A small air controller stands on the bench beside a dispensing robot, and this part covers its regulator, valve and tubes against knocks, glue and alcohol wipes; 300 a year are needed. Its tray consists of a floor, a face and a back, 127 mm from front to rear, 139.6 mm wide and 56.3 mm high, with side tabs 16 mm high whose outer faces are 140 mm apart. Measured from the floor's underside at the face, the tabs hold M3 nuts 25 and 102 mm back and 10.5 mm up on both sides, and a technician must be able to take the cover off without disturbing the controls in the face.

The tray already has a face and a back, so only the top and two sides are missing. A U-shaped hood closes them in one piece and lifts straight off, with every control left in place.

It is laser cut from 1.5 mm DC01 and bent twice. Steel of this thickness stands knocks on a bench, and black powder coating withstands the wiping.

The inside is 140 mm wide, to sit on the tabs. The roof clears the tray's walls by 0.2 mm, and at 127 mm deep it covers their upper edges, so that a drip runs off outside. The outside is 143 mm wide and 58 mm high.

Four 3.4 mm holes, two on each side, match the nuts in the tabs. They are low down, away from the valve and tubes. The blank is small enough to tumble, which rounds the edges before coating.

CAD program (CadQuery, mm):

```python
"""Controller hood."""

import cadquery as cq

CLEARANCE = {3: 3.4, 4: 4.5, 5: 5.5, 6: 6.6, 8: 9}  # ISO 273 medium
SHEET, SHEET_R = 1.5, 1.5
CASE = (143, 127, 58)
CASE_SCREW_YS = (25, 102)
CASE_SCREW_Z = 10.5

w, deep, high = CASE
inside = (
    cq.Workplane("XY")
    .box(w - 2 * SHEET, deep, high - SHEET, centered=(True, False, False))
    .edges("|Y and >Z")
    .fillet(SHEET_R)
)
case_screws = (
    cq.Workplane("YZ")
    .pushPoints([(y, CASE_SCREW_Z) for y in CASE_SCREW_YS])
    .circle(CLEARANCE[3] / 2)
    .extrude(w / 2, both=True)
)
hood = (
    cq.Workplane("XY")
    .box(w, deep, high, centered=(True, False, False))
    .edges("|Y and >Z")
    .fillet(SHEET_R + SHEET)
    .cut(inside)
    .cut(case_screws)
)

result = hood
```
